A swivel bearing pair sits in a steel seat, and this piece closes the seat's mouth and holds the outer rings in against a pull of 1,280 N. Taking the mouth as datum, the seat is 54 mm outside and 42 mm in its bore, the first outer ring's face lies 1 mm inside, four M3 threads stand on a 48 mm circle, and a 38 mm hub turns in the middle from the mouth outward. A fork swings close past the outside, so stay within 7 mm of the mouth and keep the outer corner back; 300 a year, used indoors.

Four M3 screws at 0.8 N·m give about 0.8 / (0.2 × 0.003) = 1.3 kN each, or 5.3 kN together, four times the pull. To put that force on the bearing and not on the seat, the spigot is 1.3 mm long where the bearing is 1 mm in. The ring then stands 0.3 mm off the mouth.

The bore is 39 mm, which clears the turning hub by 0.5 mm all round. The spigot is 41.92 mm outside, so its end presses on the outer ring with a land about 1.2 mm wide inside its chamfer.

The ring is turned from C45 bar, with spigot and bore in one chucking so that they run true, and is blackened. Its body is 5 mm thick and tapers from 54 to 48 mm, which takes away the corner that the fork would meet first. Milled notches, open to the outside, sink the screw heads by 2.5 mm.

The model, in CadQuery:

```python
"""Seat ring. The seat's nose. Its spigot clamps the outer rings; the screws' heads lie in notches.
z = 0 is the face that stands 0.3 mm off the seat's mouth, and z points into the seat."""

import cadquery as cq

PLAY = 0.04  # on each side, between the spigot and the seat's bore
CLEARANCE = {3: 3.4, 4: 4.5, 5: 5.5}
COUNTERBORE = {3: 6.0, 4: 7.5, 5: 9.0}
SEAT_D = 54
SEAT_NOSE_D = 48
SEAT_NOSE_L = 5
SWIVEL_BEARING = (25, 42, 9)
SWIVEL_BEARING_AT = 1
SEAT_RING_BORE = 39
RING_BOLT_CIRCLE = 48
RING_SCREW_SEAT = 2.5
CLAMP_GAP = 0.3  # a shaft or seat ends so far short of the cap or ring that clamps its bearings

RING_SPIGOT_D, RING_SPIGOT_L = SWIVEL_BEARING[1] - 2 * PLAY, SWIVEL_BEARING_AT + CLAMP_GAP
SEAT_RING_SECTION = [
    (SEAT_RING_BORE, -SEAT_NOSE_L), (SEAT_NOSE_D, -SEAT_NOSE_L), (SEAT_D, -RING_SCREW_SEAT), (SEAT_D, 0),
    (RING_SPIGOT_D, 0), (RING_SPIGOT_D, RING_SPIGOT_L), (SEAT_RING_BORE, RING_SPIGOT_L),
]

ring = (
    cq.Workplane("XZ")
    .polyline([(d / 2, z) for d, z in SEAT_RING_SECTION])
    .close()
    .revolve(360, (0, 0, 0), (0, 1, 0))
)
ring = ring.faces("<Z").edges(cq.selectors.RadiusNthSelector(0)).chamfer(1)
ring = ring.faces(">Z").edges(cq.selectors.RadiusNthSelector(-1)).chamfer(0.3)

ring = (
    ring.copyWorkplane(cq.Workplane("XY"))
    .polarArray(RING_BOLT_CIRCLE / 2, 45, 360, 4)
    .hole(CLEARANCE[3])
)
ring = (
    ring.copyWorkplane(cq.Workplane("XY", origin=(0, 0, -RING_SCREW_SEAT)))
    .polarArray(RING_BOLT_CIRCLE / 2 + COUNTERBORE[3] / 2, 45, 360, 4)
    .slot2D(2 * COUNTERBORE[3], COUNTERBORE[3])
    .cutBlind(-SEAT_NOSE_L)
)

result = ring
```
